Background: a spray head hangs under a drone's arm, in the rotor's downwash. This shell holds its motor and gets rid of the heat.

Heights are from the shell's lower face.
- Motor: 48 mm diameter, 60 mm long, flush with the lower face. It is sealed and loses 40 W. Six M3 threads lie round its side at 55 mm.
- Below, a feed cap is held by three M3 screws on a 55 mm circle. It closes the lower end, but for three drain grooves midway between the screws.
- Above, a hollow stem's flange has three M3 screws on the same circle, in line with the lower ones.
- At least 20 mm above the motor stays free for its leads.
- The spinning disc below is 72 mm wide; the shell must not stand out beyond it.
- Pesticide spray all round, air up to 50 °C.
- Required: 4,000 a year.

Heat decides the form. Fins, screw ribs and motor seats can all run lengthwise, so I extrude them together in 6063, which takes thin fins well, and saw off 86 mm. That leaves 26 mm above the motor for the leads.

Twenty-four fins reach 69 mm, inside the disc's 72. Over the 62 mm finned length they give about 0.022 m². At some 90 W/m²K in the downwash, 40 W warms them by about 20 K, to be tested.

A full bore would need a thick wall. Six lands, each 9 mm wide, stand in from the 2.1 mm wall instead and are bored to 48.06 mm. The motor sits on them in thermal paste, held by six M3 screws through spot-faced holes in the same lands.

Three solid ribs are tapped M3 at both ends. The top 24 mm are turned down to 63 mm, and six slots there open the space above the motor. The shell is anodised.

Spray that enters by the slots runs down the six channels between the lands. The cap's grooves drain only three of them; in the three with the screw ribs it would stand up to 60 mm deep beside the motor. So the lower face has six notches, 3 mm wide and 2 mm deep, cut out through the wall and the fin on it, 15° to either side of each rib.

The model, in CadQuery:

```python
"""Atomizer shell. The motor sits on the bored lands in thermal paste: its 40 W of loss warm the fins 20 K in the downwash.

z = 0 is the arm's axis, 265 mm above the shell's lower face."""

import math
import cadquery as cq

STEM_END = -175
STEM_FLANGE = 4
SHELL_D, SHELL_FIN_D, SHELL_NECK, SHELL_END, SHELL_PCD = 62, 69, 24, -265, 55
SHELL_LANDS, SHELL_VENT, SHELL_VENT_Z, SHELL_SCREW_Z = range(30, 360, 60), (11, 4), -191.5, -210
ATOMIZER_MOTOR = (48, 60)  # diameter and length
PITCH = {3: 0.5, 4: 0.7, 5: 0.8, 6: 1, 8: 1.25, 10: 1.5}
CLEAR = {3: 3.4, 4: 4.5, 5: 5.5, 6: 6.6, 8: 9}


def polar(r, a):
    return (r * math.cos(math.radians(a)), r * math.sin(math.radians(a)))


def ring_of(d, count, start=0):
    return [polar(d / 2, start + 360 * k / count) for k in range(count)]


def spun(points):
    """Revolves an outline of (radius, height) about the z axis."""
    return cq.Workplane("XZ").polyline(points).close().revolve(360, (0, 0, 0), (0, 1, 0))


def blind_tap(d, depth):
    """The cutter of a tapped hole, upward from the origin. The thread is plain at its major diameter; the drill goes three pitches deeper."""
    r, deep = (d - PITCH[d]) / 2, depth + 3 * PITCH[d]
    tip = r / math.tan(math.radians(59))
    return spun([(0, 0), (d / 2, 0), (d / 2, depth), (r, depth), (r, deep), (0, deep + tip)])


SHELL_TOP = STEM_END - STEM_FLANGE
SHELL_PORTS = ring_of(SHELL_PCD, 3, 60)
SHELL_BORE, SHELL_SEAT, SHELL_LEAD_IN = ATOMIZER_MOTOR[0] + 0.06, SHELL_D / 2 - 0.6, 0.5
SHELL_DRAIN = (3, 2)  # width and depth of the notches in the lower face
SHELL_BORE_PROFILE = [(SHELL_BORE / 2 + SHELL_LEAD_IN - 0.1, SHELL_TOP), (SHELL_BORE / 2, SHELL_TOP - SHELL_LEAD_IN), (SHELL_BORE / 2, SHELL_END)]

# Fins outside; inside, three screw ports and six lands for the motor.
height = SHELL_TOP - SHELL_END
inner = SHELL_D / 2 - 2.5
fins = [polar(d / 2, a + off) for a in range(0, 360, 15) for d, off in ((SHELL_D - 0.6, -3), (SHELL_FIN_D, -1.6), (SHELL_FIN_D, 1.6), (SHELL_D - 0.6, 3))]
base = cq.Workplane("XY", origin=(0, 0, SHELL_END))
ports = base.pushPoints(SHELL_PORTS).circle(3).extrude(height)
lands = base.polarArray(SHELL_BORE / 2 + 2, SHELL_LANDS[0], 360, len(SHELL_LANDS)).rect(6.4, 9).extrude(height)


def is_inner_corner(edge):
    c = edge.Center()
    return abs(math.hypot(c.x, c.y) - inner) < 1e-3 and abs(c.y) > 1  # a seam may lie at y = 0


shell = (
    base.polyline(fins).close().extrude(height)
    .cut(base.circle(inner).extrude(height))
    .union(ports)
    .union(lands)
    .edges("|Z").filter(is_inner_corner).fillet(0.8)
)

# neck and motor bore
shell = shell.cut(cq.Workplane("XY", origin=(0, 0, SHELL_TOP)).circle(40).circle(SHELL_D / 2 + 0.5).extrude(-SHELL_NECK))
shell = shell.cut(spun([(0, SHELL_TOP), *SHELL_BORE_PROFILE, (0, SHELL_END)]))

# a vent and a spotfaced side screw on each land
vent = (
    cq.Workplane("YZ", origin=(SHELL_FIN_D / 2, 0, SHELL_VENT_Z))
    .rect(SHELL_VENT[1], SHELL_VENT[0]).extrude(-12)
    .edges("|X").fillet(1.6)
)
spot = cq.Workplane("YZ", origin=(SHELL_FIN_D / 2, 0, SHELL_SCREW_Z)).circle(6.5 / 2).extrude(SHELL_SEAT - SHELL_FIN_D / 2)
screw = cq.Workplane("YZ", origin=(SHELL_SEAT, 0, SHELL_SCREW_Z)).circle(CLEAR[3] / 2).extrude(SHELL_BORE / 2 - 0.5 - SHELL_SEAT)
side_screw = spot.union(screw)
for angle in SHELL_LANDS:
    for cutter in (vent, side_screw):
        shell = shell.cut(cutter.rotate((0, 0, 0), (0, 0, 1), angle))

# M3 taps in both ends of the screw ports
tap = blind_tap(3, 8)
for x, y in SHELL_PORTS:
    shell = shell.cut(tap.translate((x, y, SHELL_END)))
    shell = shell.cut(tap.mirror("XY").translate((x, y, SHELL_TOP)))

for start in (45, 75):  # on either side of each screw rib, where the cap has no groove
    shell = shell.cut(base.polarArray(SHELL_D / 2, start, 360, len(SHELL_PORTS)).rect(10, SHELL_DRAIN[0]).extrude(SHELL_DRAIN[1]))

result = shell
```
